The robot's chassis is a sheet-metal channel with upright walls. On each wall we need a rail that stiffens it, carries the deck, and holds a plastic side cover.

Measure from the wall's outer face, the deck's underside, and the middle of the length, in mm.
- The wall's top edge is 24 below the deck. It offers five M5 screws 33 below, at 0, ±95 and ±190 along.
- The deck's M5 screws come from above, 25 out from the wall, at 0, ±173 and ±253.
- The cover lies against the rail 53 out. Its M4 screws come from outside, 35 below the deck, at ±55 and ±195.
- A bracket on the wall reaches up to 43 below the deck.

All screws go in from the far side, where no hand can hold a nut. One rail may have to carry 800 N. It works outdoors behind the cover. We build 1,000 a year.

Three faces at right angles are wanted, one for the wall, one for the deck and one for the cover. A single sheet with two bends gives all three. Its channel shape also stiffens the wall's free edge.

I use 3.04 mm 5052 aluminium, which bends well and needs no paint behind the cover. If 800 N acts 25 mm out, the bend sees 20 N m. Over the 526 mm length that is about 25 MPa.

The inner leg is 42 mm high, so it laps the wall by 18 mm and stays clear of the bracket. The outer lip hangs 48 mm down, past the cover's screws.

Since no nut can be held, the holes are sized for self-clinching nuts: ten M5 and four M4. Every row of holes is symmetrical about the middle. The same rail, turned end for end, fits the other side, and the shop needs only one blank.

The part in build123d (millimetres):

```python
"""Side rail, drawn where it sits in the robot: x runs outward from the robot's middle, y along the rail, and z up from the floor.
The wall's outer face is at x = 110, the deck's underside at z = 256, and the middle of the length at y = 8."""

from functools import cache
from math import acos, copysign, cos, tan
from build123d import *

DRIVE_Y = 8
LEDGE_Z = 256
SIDE_SCREWS_Y, SIDE_SCREW_Z = [DRIVE_Y + y for y in (-195, -55, 55, 195)], 221
THICK = 3.04
HEAVY = 4.76
HEAVY_BEND = 9.5
TRAY_X = 110
LIP_X, LIP_Z, RAIL_Z, RAIL_L, RAIL_SCREWS = 163, 208, 214, 526, [(DRIVE_Y + 95 * k, 223) for k in range(-2, 3)]
DECK_SCREW_X, DECK_SCREWS_Y, HATCH_SCREWS_Y = 135, [DRIVE_Y + 253 * k for k in (-1, 1)], [DRIVE_Y + 173 * k for k in (-1, 0, 1)]
CLINCH = {4: (5.4, 7.9, 2), 5: (6.4, 8.7, 2), 8: (10.5, 12.7, 5.5)}  # hole, body and height of a self-clinching nut
DOWN = (Align.CENTER, Align.CENTER, Align.MAX)


def outline(corners, inset=0.0):
    """A flat face through corners (u, v) or (u, v, radius), drawn in by inset."""
    points = [Vector(c[0], c[1]) for c in corners]
    after = points[1:] + points[:1]
    hand = copysign(1, sum(a.cross(b).Z for a, b in zip(points, after)))
    runs = []
    for k, corner in enumerate(corners):
        come, go = (points[k] - points[k - 1]).normalized(), (after[k] - points[k]).normalized()
        at = points[k] + Vector(-come.Y - go.Y, come.X + go.X) * (hand * inset / (1 + come.dot(go)))
        if len(corner) < 3 or not corner[2]:
            runs.append([at])
            continue
        radius, half = max(corner[2] - inset * hand * copysign(1, come.cross(go).Z), 0.4), acos(come.dot(go)) / 2
        runs.append([at - come * radius * tan(half), at + (go - come).normalized() * radius * (1 / cos(half) - 1), at + go * radius * tan(half)])
    edges = []
    for run, following in zip(runs, runs[1:] + runs[:1]):
        edges += [Edge.make_three_point_arc(*run)] if len(run) > 1 else []
        edges.append(Edge.make_line(run[-1], following[0]))
    face = Face(Wire(edges))
    return face if hand > 0 else -face


def front(y):
    """The sketch plane across the robot at y: u is x, v is z."""
    return Plane.XZ.offset(-y)


def side(x):
    """The sketch plane along the robot at x: u is y, v is z."""
    return Plane.YZ.offset(x)


def level(z):
    return Plane.XY.offset(z)


def folded(path, thick):
    """The section of a bent sheet: path follows one face, and the metal lies to its left."""
    points, inner = [Vector(*p) for p in path], HEAVY_BEND if thick == HEAVY else thick
    ways = [(b - a).normalized() for a, b in zip(points, points[1:])]
    near, far = [], []
    for at, come, go in zip(points, ways[:1] + ways, ways + ways[-1:]):
        turn = round(come.cross(go).Z)
        back = at + Vector(-come.Y - go.Y, come.X + go.X) * (thick / (1 + come.dot(go)))
        near.append((at.X, at.Y, {1: inner + thick, -1: inner, 0: 0}[turn]))
        far.append((back.X, back.Y, {1: inner, -1: inner + thick, 0: 0}[turn]))
    return outline(near + far[::-1])


def holes(plane, points, d, depth=None):
    """Holes in the piece being built: from the plane down to depth, or right through."""
    with Locations(*(plane.location * Pos(*p) for p in points)):
        Cylinder(d / 2, depth or 2000, align=DOWN if depth else Align.CENTER, mode=Mode.SUBTRACT)


def bent(path, thick, y0, y1):
    """Adds a sheet to the piece being built, bent to a front-view path and running from y0 to y1."""
    extrude(front(y0) * folded(path, thick), y1 - y0, dir=(0, 1, 0))


RAIL_CLINCH = [(DECK_SCREW_X, y) for y in (*DECK_SCREWS_Y, *HATCH_SCREWS_Y)]


@cache
def make_side_rail():
    """Stiffens a wall of the tray, and carries the deck and a chassis side."""
    leg, top, lip = TRAY_X + THICK, LEDGE_Z - THICK, LIP_X - THICK
    with BuildPart() as rail:
        bent([(leg, RAIL_Z), (leg, top), (lip, top), (lip, LIP_Z)], THICK, DRIVE_Y - RAIL_L / 2, DRIVE_Y + RAIL_L / 2)
        holes(side(leg), RAIL_SCREWS, CLINCH[5][0], THICK)
        holes(level(LEDGE_Z), RAIL_CLINCH, CLINCH[5][0], THICK)
        holes(side(LIP_X), [(y, SIDE_SCREW_Z) for y in SIDE_SCREWS_Y], CLINCH[4][0], THICK)
    return rail.part


result = make_side_rail()
```
